Please design the cover that closes the underside of a small servo. Take its outer face as z = 0 and the output axis as x = y = 0.

It meets the servo's body at z 2.5, where the body measures 20.35 × 39.75 mm, centred on y −10, with 1.1 mm walls. Four 2 mm screws at x ±7.9, y −27.6 and 7.6 clamp it; their heads are 3.8 mm across and 1.66 mm high and mustn't stand proud. The body's screw posts start 5.94 mm from the centre line.

A circuit board, 17.6 mm wide, lies with its underside at z 2.6, and solder tails hang to z 1.8. At the +y end a cable grommet 7.6 mm wide sits on the cover's rim. Expect dust, −20 to 60 °C and light screw clamping only. Yearly need: 300,000.

The cover is a shallow tray, injection moulded in glass-filled nylon. Its 1 mm floor leaves 0.8 mm under the solder tails. The rim reaches 0.4 mm under each long edge of the board with 0.1 mm of air, so the board cannot drop.

The screw heads sit in open corners at z 1.7, which sinks a 1.66 mm head just below the outer face and leaves 0.8 mm of nylon to clamp. Open corners also avoid a thin wall outside each head.

Lips 0.9 mm thick and high enter the body at both ends and locate the cover between the screw posts. At the cable end the lip is split in two, with 0.3 mm free on each side of the grommet. The outside has 1° of draft and a 0.6 mm radius round the bottom edge.

The part in CadQuery (millimetres):

```python
"""Bottom cover."""

from math import radians, tan
import cadquery as cq

DRAFT = 0.5  # degrees, on the body's long walls
INSIDE_R = 0.4
CASE_W = 20
CASE_L = 39.4
CASE_R = 1.2
CASE_Y = -10  # middle of the case
WALL, FLOOR_T = 1.1, 1
LOW_SEAM = 2.5
DECK_Z = 22.8  # where the body measures CASE_W x CASE_L
SEAM_EDGE = 0.15
LIP_T, LIP_H, LIP_PLAY = 0.9, 0.9, 0.05
SCREW_PITCH = (15.8, 35.2)  # case screws
CASE_SCREW = (2, 28)
SCREW_SEAT = 1.7
SCREW_CLEAR = 2.2
POST_R = 1.95
BOARD_W = 17.6
GROMMET_W = 7.6
SCREW_SPOTS = [(sx * SCREW_PITCH[0] / 2, CASE_Y + sy * SCREW_PITCH[1] / 2) for sx in (-1, 1) for sy in (-1, 1)]
SPREAD = (DECK_Z - LOW_SEAM) * tan(radians(DRAFT))  # what the draft adds at the lower seam


def level(z, x=0.0, y=0.0):
    return cq.Workplane("XY", origin=(x, y, z))


def rounded(width, length, radius):
    """A rectangle with round corners."""
    return cq.Sketch().rect(width, length).vertices().fillet(radius)


def corner_post(z, x, y, radius):
    """A screw head's recess below z, which runs out past its corner of the cover."""
    out = 3
    size = 2 * radius + out
    return (
        level(z, x + out / 2 * (1 if x > 0 else -1), y + out / 2 * (1 if y > CASE_Y else -1))
        .placeSketch(rounded(size, size, radius))
        .extrude(-z, taper=-1)
    )


def lip(width, x, y):
    """A lip on the seam."""
    return level(LOW_SEAM, x, y).rect(width, LIP_T).extrude(LIP_H, taper=3)


recess_r = CASE_SCREW[0] + 0.1
cover = (
    level(LOW_SEAM, y=CASE_Y)
    .placeSketch(rounded(CASE_W + 2 * SPREAD, CASE_L + 2 * SPREAD, CASE_R + SPREAD))
    .extrude(-LOW_SEAM, taper=1)
    .faces("<Z").edges().fillet(0.6)
    .faces(">Z").edges().chamfer(SEAM_EDGE)
)

# Room for the board's parts; the rim lies just under the board's edges
room_h = LOW_SEAM - FLOOR_T
wide = (BOARD_W - 0.8, SCREW_PITCH[1] - 2 * recess_r - 2)
long = (SCREW_PITCH[0] - 2 * recess_r - 2, CASE_L - 2 * (WALL + LIP_PLAY + LIP_T - SPREAD))
inner_corners = cq.selectors.BoxSelector(
    (-long[0] / 2 - 0.1, CASE_Y - wide[1] / 2 - 0.1, FLOOR_T + 0.1),
    (long[0] / 2 + 0.1, CASE_Y + wide[1] / 2 + 0.1, LOW_SEAM - 0.1),
)
room = (
    level(FLOOR_T, y=CASE_Y).rect(*wide).extrude(room_h).edges("|Z").fillet(0.5)
    .union(level(FLOOR_T, y=CASE_Y).rect(*long).extrude(room_h).edges("|Z").fillet(0.5))
    .edges(inner_corners).fillet(2.5)
    .faces("<Z").edges().fillet(INSIDE_R)
)
cover = cover.cut(room)

# Lips that locate it in the servo's body
lip_x, lip_y = SCREW_PITCH[0] / 2 - POST_R - 2 * LIP_PLAY, CASE_L / 2 + SPREAD - WALL - LIP_PLAY - LIP_T / 2
cover = cover.union(lip(2 * lip_x, 0, CASE_Y - lip_y))
short = lip_x - GROMMET_W / 2 - 0.3
for side in (-1, 1):
    cover = cover.union(lip(short, side * (lip_x - short / 2), CASE_Y + lip_y))

# The screw heads lie in open corners
for x, y in SCREW_SPOTS:
    cover = cover.cut(corner_post(SCREW_SEAT, x, y, recess_r))
cover = cover.cut(
    level(SCREW_SEAT).pushPoints(SCREW_SPOTS).circle(SCREW_CLEAR / 2).extrude(LOW_SEAM - SCREW_SEAT)
)

result = cover
```
